- Carries a driven wheel between two fork cheeks and takes its torque from a chain sprocket outside one of them.
- Datum: the wheel's middle; + is toward the sprocket.
- Wheel: hub 80 mm long, bore 30 mm, keyway 8 mm.
- Bearings: 25 × 52 × 15 mm, inner faces at ±48 mm.
- Loose spacers fill 40 to 48 mm and 63 to 71 mm.
- Sprocket: hub from 71 to 121 mm, bore 25 mm, keyway 8 mm, chain line at 96 mm.
- At the − end the cheek's outer face is at −68 mm.
- Wheel load 2.6 kN. Torque 100 Nm rated, 250 Nm peak; chain pull 1.6 and 4.1 kN.
- Dust; runs both ways.
- 100 a year.

Bending and torque meet at the bearing beside the sprocket. At peak, 4.1 kN × 40.5 mm on a 25 mm shaft gives 108 N/mm² in bending, and 250 Nm adds 81 N/mm² in shear. C45 bar carries that without hardening.

I turn it 184.5 mm long, with every part but one bearing fitted from the sprocket's end. A 38 mm collar beside the wheel is the fixed shoulder. It steps down to 32 mm, so that it touches only the bearing's inner ring. The wheel seat is 0.5 mm shorter than the hub, and the shaft ends 0.5 mm inside the sprocket. One M10 screw in the end can therefore clamp everything between collar and sprocket.

The bearing seats are ground to 25.01 mm for a light press fit; the sprocket's seat is 24.98 mm, to slide on. The sprocket's keyway is 45 mm long and keeps key pressure to about 72 N/mm² at rated torque.

The part in CadQuery (millimetres):

```python
"""Axle. Along z, with the sprocket's end on +z."""

import cadquery as cq

PITCH = {3: 0.5, 4: 0.7, 5: 0.8, 6: 1, 8: 1.25, 10: 1.5, 12: 1.75, 16: 2}
CORE = {3: 2.5, 4: 3.3, 5: 4.2, 6: 5, 8: 6.8, 10: 8.5, 12: 10.2, 16: 14}
KEYWAY = {16: (5, 3, 2.3), 20: (6, 3.5, 2.8), 25: (8, 4, 3.3), 30: (8, 4, 3.3)}  # DIN 6885 by shaft: width, depth in shaft, in hub
LEAD_IN = 0.5
BIG_L = 50
WHEEL_W = 80
WHEEL_BORE = 30
BEARING_D = 25
BEARING_W = 15
JOURNAL = BEARING_D + 0.01
SPACER_L, SPACER_D, SPACER_NOSE, SPACER_NOSE_L = 8, 38, 32, 2
CHEEK_Y = WHEEL_W / 2 + SPACER_L
SPROCKET_Y = CHEEK_Y + BEARING_W + SPACER_L  # the big sprocket's hub begins here
CHAIN_Y = SPROCKET_Y + BIG_L / 2
AXLE_END = SPROCKET_Y + BIG_L - 0.5
AXLE_KEYS = [(0, 50, WHEEL_BORE), (CHAIN_Y - 1, 45, BEARING_D)]  # middle, length, shaft
AXLE_THREAD = 22


def drill_depth(size, thread):
    return thread + 3 * PITCH[size]


def keyway(shaft, middle, length):
    """A closed keyway on the +x side of a shaft along z."""
    width, depth, _ = KEYWAY[shaft]
    return (
        cq.Workplane("YZ", origin=(shaft / 2 - depth, 0, middle))
        .slot2D(length, width, 90)
        .extrude(shaft)
    )


AXLE_TAIL, SPROCKET_SEAT = -CHEEK_Y - BEARING_W - 1, BEARING_D - 0.02

w, seat = WHEEL_W / 2, WHEEL_BORE - 0.02
profile = [
    (0, AXLE_TAIL),
    (JOURNAL / 2 - 1, AXLE_TAIL),
    (JOURNAL / 2, AXLE_TAIL + 1),
    (JOURNAL / 2, -CHEEK_Y),
    (SPACER_NOSE / 2, -CHEEK_Y),
    (SPACER_NOSE / 2, SPACER_NOSE_L - CHEEK_Y),
    (SPACER_D / 2 - LEAD_IN, SPACER_NOSE_L - CHEEK_Y),
    (SPACER_D / 2, SPACER_NOSE_L - CHEEK_Y + LEAD_IN),
    (SPACER_D / 2, -w),
    (seat / 2, -w),
    (seat / 2, w - 0.5 - 1),
    (seat / 2 - 1, w - 0.5),
    (JOURNAL / 2, w - 0.5),
    (JOURNAL / 2, CHEEK_Y + BEARING_W),
    (SPROCKET_SEAT / 2, CHEEK_Y + BEARING_W),
    (SPROCKET_SEAT / 2, AXLE_END - 1),
    (SPROCKET_SEAT / 2 - 1, AXLE_END),
    (0, AXLE_END),
]
axle = cq.Workplane("XZ").polyline(profile).close().revolve(360, (0, 0, 0), (0, 1, 0))

for middle, length, shaft in AXLE_KEYS:
    axle = axle.cut(keyway(shaft, middle, length))

# Blind tapped hole
axle = (
    axle.faces(">Z").workplane(origin=(0, 0, AXLE_END)).hole(10, AXLE_THREAD)
    .faces(">Z").workplane(origin=(0, 0, AXLE_END)).hole(CORE[10], drill_depth(10, AXLE_THREAD))
)

result = axle
```
